- Cross member under the cargo deck of a delivery drone; it joins the two side frames. Distances are from its middle.
- Side frames: inner faces at ±397 mm. Each carries a bracket with a 7 mm web and two level cheeks, 40.1 mm apart, that reach 52 mm inward. The cheeks have 4.9 mm holes 20 and 41 mm from the frame's face, at ±31 mm fore and aft.
- Four aluminium cargo rails are fixed across its top at ±95 and ±255 mm, and four battery rails under it at ±16.5 and ±233.5 mm. The two levels are 40 mm apart.
- Hard landing: 380 N down at each cargo rail, 390 N at each battery rail. Sideways drift adds 260 N m at each end, both turning the same way.
- Room fore and aft: 160 mm.
- Outdoors, wet. 40 a year.

The rails fix the height at 40 mm, so bending strength has to come from width. An 80 x 40 x 1.5 mm box tube in 6061-T6 has a section modulus of 5,080 mm³. Landing and drift together reach about 410 N m near the inner cargo rails, which gives 81 MPa. Welding the rails softens the metal there to a yield of about 110 MPa, so that figure decides, not the 240 of the parent tube.

The ends stay unwelded. They are bonded and riveted between the cheeks, so the 260 N m enters full-strength metal. Eight 4.9 mm holes go through both top and bottom, drilled in a jig to match the cheeks.

The beam is sawn to 776 mm, 9 mm short of each frame. It so clears the bracket's 7 mm web and the radius at its root. It is painted together with the welded frame, with the bonded ends masked.

The part in build123d (millimetres):

```python
"""Deck beam."""

from build123d import *

YOKE_X = 435
YOKE_T = 38
DECK_BEAM = (80, 40, 1.5)
BEAM_SHORT, BEAM_RIVET_Y, BEAM_RIVET_DEPTHS, BEAM_RIVET_HOLE = 9, 31, (20, 41), 4.9  # shortening and depths are from the inner face of a side frame (yoke)
CUT = Mode.SUBTRACT
TOP = Plane.XY
SIDE = Plane.YZ
ORIGIN = ((0, 0),)


def circles(d, at=ORIGIN):
    with BuildSketch() as sketch:
        with Locations(*at):
            Circle(d / 2)
    return sketch.sketch


def rects(w, h, at=ORIGIN, r=0, turn=0):
    with BuildSketch() as sketch:
        with Locations(*at):
            if 2 * r >= min(w, h):
                SlotOverall(max(w, h), min(w, h), rotation=turn + 90 * (h > w))
            elif r:
                RectangleRounded(w, h, r, rotation=turn)
            else:
                Rectangle(w, h, rotation=turn)
    return sketch.sketch


def combined(*sketches, less=()):
    with BuildSketch() as sketch:
        for one in sketches:
            add(one)
        for one in less:
            add(one, mode=CUT)
    return sketch.sketch


def pad(sketch, plane, start, end, mode=Mode.ADD):
    """Extrudes a sketch between two offsets of a plane."""
    return extrude(plane.offset(start) * sketch, amount=end - start, dir=plane.z_dir, mode=mode)


def box_section(w, h, wall, r=0):
    return combined(rects(w, h, r=r), less=[rects(w - 2 * wall, h - 2 * wall, r=max(r - wall, 0))])


YOKE_INNER = YOKE_X - YOKE_T
BEAM_RIVETS = [(s * (YOKE_INNER - depth), y) for s in (1, -1) for depth in BEAM_RIVET_DEPTHS for y in (-BEAM_RIVET_Y, BEAM_RIVET_Y)]

with BuildPart() as part:
    pad(box_section(*DECK_BEAM), SIDE, BEAM_SHORT - YOKE_INNER, YOKE_INNER - BEAM_SHORT)
    pad(circles(BEAM_RIVET_HOLE, BEAM_RIVETS), TOP, -DECK_BEAM[1], DECK_BEAM[1], CUT)

result = part.part
```
